Design the front and roof of a 330 mm wide connection tower on a bioreactor base. Measured from the base's centre line, front edge and bench, it rises from a deck at 118 mm, 255 mm back, to 360 mm high, leans back 20° up to a roof at 460 mm, and ends 435 mm back; flat side plates fit inside it. The roof takes four M20 regulators (x ±26 and ±82, 385 back) and two frame shoes, each on two M4 screws (x ±153, 325 and 335 back), which see a 30 N push 470 mm higher. Each pair of shoe screws passes through a steel bar welded under the roof, 18 mm wide, 66 mm long from front to back and 6 mm thick. The upright face takes M8 hose barbs at x ±148, 345 high. On the slope sit M12 couplings at x ±148, 30 and 60 mm up, and behind it a gland panel, centred 74 mm up, with M4 screws at x ±113 and gland collars to 24 mm at x ±80. Water splashes; 300 a year.

Three faces meet here, and an open seam between them would let splashes in. I fold them from one 2 mm 304 sheet with two bends, so no seam between them needs welding. Both bends have the same 2 mm inside radius and can be made with one tool.

All holes are laser cut in the flat, with clearance for the threads: 20.5 mm for the regulators, 12.3 for the couplings, 8.3 for the barbs and 4.5 for the M4 screws. The lower couplings' holes end 24 mm above the knee, so bending doesn't pull them oval.

The push on the frame puts about 7 N m into each shoe. Its screws stand 10 mm from the side plate's inner face, but the bare roof would still be too weak. With the screws 15 and 5 mm from the edge on which the shoe tips, the front one pulls with 7,000 x 15 / (15² + 5²) = 420 N. Over some 25 mm of sheet that gives 6 x 420 x 10 / (25 x 2²) = 250 MPa, and 304 yields at about 210. The bar under the roof spreads the load over 66 mm, to at most 6 x 7,000 / 66² = 9.6 N per mm. The roof then sees 6 x 9.6 x 10 / 2² = 145 MPa on the way to the upright plate, so the bars must be welded in before the frame is mounted.

Windows 42 mm square clear the gland collars, with a wider window between them. They end 8.6 mm below the upper bend.

CAD program (CadQuery, mm):

```python
"""Tower."""

from math import cos, radians, sin, tan
import cadquery as cq

DECK_Z = 118
T = 2
BEND_R = 2
TOWER_W, TOWER_Y, TOWER_BACK, KNEE_Z, TOWER_Z, SLANT = 330, 255, 435, 360, 460, 20
WINDOW_V, WINDOW_H, WINDOWS = 74, 42, [(-80, 42), (11, 85), (80, 42)]  # on the slant: middle and width
PANEL_SCREW_X = 113
BARB_X = 148
COUPLING_VS = (30, 60)
SPARE_BARB_Z = 345
M4 = 4.5
M8 = 8.3
FRAME_Y = 330
HOOP_X = 141
SHOE_SCREWS = [(12, -5), (12, 5)]
GAUGE_XS = (-82, -26, 26, 82)
GAUGE_Y = 385
TOWER_PATH = [(TOWER_Y, DECK_Z), (TOWER_Y, KNEE_Z), (TOWER_Y + (TOWER_Z - KNEE_Z) * tan(radians(SLANT)), TOWER_Z), (TOWER_BACK, TOWER_Z)]
INNER_PATH = [
    (TOWER_Y + T, DECK_Z),
    (TOWER_Y + T, KNEE_Z - T * tan(radians(SLANT / 2))),
    (TOWER_PATH[2][0] + T * tan(radians((90 - SLANT) / 2)), TOWER_Z - T),
    (TOWER_BACK, TOWER_Z - T),
]
FRONT = cq.Workplane("XZ", origin=(0, TOWER_Y, 0))
SLOPE = cq.Workplane(
    cq.Plane(origin=(0, TOWER_Y, KNEE_Z), xDir=(1, 0, 0), normal=(0, -cos(radians(SLANT)), sin(radians(SLANT))))
)
TOP = cq.Workplane("XY", origin=(0, 0, TOWER_Z))
SHOE_HOLES = [(side * (HOOP_X + x), FRAME_Y + side * y) for side in (-1, 1) for x, y in SHOE_SCREWS]
TOWER_BARBS = [(x, SPARE_BARB_Z) for x in (-BARB_X, BARB_X)]
COUPLINGS = [(x, v) for x in (-BARB_X, BARB_X) for v in COUPLING_VS]
PANEL_SCREWS = [(x, WINDOW_V) for x in (-PANEL_SCREW_X, PANEL_SCREW_X)]
REGULATORS = [(x, GAUGE_Y) for x in GAUGE_XS]

# bent sheet
tower = cq.Workplane("YZ").polyline(TOWER_PATH + INNER_PATH[::-1]).close().extrude(TOWER_W / 2, both=True)
for path, r in [(TOWER_PATH, BEND_R + T), (INNER_PATH, BEND_R)]:
    for y, z in path[1:3]:
        tower = tower.edges(cq.selectors.NearestToPointSelector((0, y, z))).fillet(r)

# slanted panel
for x, w in WINDOWS:
    tower = tower.copyWorkplane(SLOPE).moveTo(x, WINDOW_V).rect(w, WINDOW_H).cutBlind(-T)
tower = tower.copyWorkplane(SLOPE).pushPoints(PANEL_SCREWS).hole(M4, T)
tower = tower.copyWorkplane(SLOPE).pushPoints(COUPLINGS).hole(12.3, T)

# top
tower = tower.copyWorkplane(TOP).pushPoints(SHOE_HOLES).hole(M4, T)
tower = tower.copyWorkplane(TOP).pushPoints(REGULATORS).hole(20.5, T)

# front
tower = tower.copyWorkplane(FRONT).pushPoints(TOWER_BARBS).hole(M8, T)

result = tower
```
